The feeder of a lighting panelboard brings two earth wires of up to 1/0 AWG, 9.5 mm across the strands. This terminal joins both to the steel cabinet.

It sits on the cabinet's back, on two bare raised seats of 18 mm diameter with M5 threads, one 38 mm above the other. The wires arrive from below, parallel to the back. The cabinet's side wall is 47.5 mm from the line of the seats. Everything must be tightened from the front with the wires in place.

An electrician who dresses a wire may lift it off the back with 300 N at the terminal's mouth, and the terminal mustn't turn on its seats. Current flows only in a fault. Conditions are indoor, up to 40 °C. Yearly need: 4,000.

Two wires side by side need two bores. They are 10.5 mm for the 9.5 mm strands and 16 mm apart, which leaves 5.5 mm between them. An M10 set screw presses on each wire from the front, with 10 mm of thread above the bore.

Behind the 28 mm high body a 6 mm tang lies on both seats. Two M5 screws, 38 mm apart, keep the lug from turning. The bores pass 1.25 mm above the tang, so the drill runs out freely.

A 300 N lift at the mouth, 28 mm from the first screw, bends the tang most beside that screw's hole: 300 x 28 / (32.5 x 6² / 6) = 43 MPa, far below the yield of 6061-T6.

The profile is the same across the whole 38 mm width, so lugs are sawn from one extruded bar, then drilled and tapped in two set-ups. Tin plating protects the contact between aluminium and copper.

The model, in build123d:

```python
"""Ground lug. For the feeder's two earth wires, up to 1/0 AWG."""

from build123d import *

M5_CLEAR = 5.5
LUG_R = 1
LARGE_SCREW_D = 10
GROUND_LUG_W, GROUND_LUG_H, GROUND_LUG_TANG, GROUND_LUG_BODY, GROUND_LUG_PITCH, GROUND_LUG_BORE = 38, 28, 6, (-28, -8), 16, 10.5
GROUND_LUG_FIX = (0, 38)


def outline(*corners):
    """A polygon that faces +z. A corner is (x, y), or (x, y, radius) if it is rounded."""
    points = [corner[:2] for corner in corners]
    area = sum(a[0] * b[1] - b[0] * a[1] for a, b in zip(points, points[1:] + points[:1]))
    with BuildSketch() as sketch:
        Polygon(*(points if area > 0 else points[::-1]), align=None)
        for x, y, radius in (corner for corner in corners if len(corner) == 3):
            fillet(sketch.vertices().sort_by_distance((x, y))[0], radius)
    return sketch.sketch


def along_x(section, x0, x1, mode=Mode.ADD):
    """Extrudes a section drawn in y and z."""
    extrude(Plane.YZ.offset(x0) * section, x1 - x0, dir=(1, 0, 0), mode=mode)


def span(size, middle=0):
    return middle - size / 2, middle + size / 2


def holes(points, d, zs, plane=Plane.XY, mode=Mode.SUBTRACT):
    """Round holes at points of a plane, between two heights above it."""
    with Locations(*[plane.location * Pos(*p, sum(zs) / 2) for p in points]):
        Cylinder(d / 2, abs(zs[1] - zs[0]), mode=mode)


def lug_section(mouth, heel, toe, tang, height):
    """The extruded profile of a lug, in y and z: a body from mouth to heel, and a tang from there to the toe."""
    with BuildSketch() as section:
        add(outline((mouth, 0), (toe, 0), (toe, tang), (heel, tang), (heel, height), (mouth, height)))
        fillet(section.vertices(), LUG_R)
    return section.sketch


GROUND_LUG_PROFILE = (*GROUND_LUG_BODY, GROUND_LUG_FIX[1] - GROUND_LUG_BODY[1], GROUND_LUG_TANG, GROUND_LUG_H)
GROUND_LUG_BORE_Z = GROUND_LUG_TANG + LUG_R + GROUND_LUG_BORE / 2 + 0.25
GROUND_LUG_SCREWS = [(x, sum(GROUND_LUG_BODY) / 2) for x in span(GROUND_LUG_PITCH)]

with BuildPart() as lug:
    along_x(lug_section(*GROUND_LUG_PROFILE), *span(GROUND_LUG_W))
    holes([(x, GROUND_LUG_BORE_Z) for x in span(GROUND_LUG_PITCH)], GROUND_LUG_BORE, (0, -GROUND_LUG_BODY[0]), Plane.XZ)
    holes(GROUND_LUG_SCREWS, LARGE_SCREW_D, (GROUND_LUG_BORE_Z, GROUND_LUG_H))
    holes([(0, y) for y in GROUND_LUG_FIX], M5_CLEAR, (0, GROUND_LUG_TANG))

result = lug.part
```
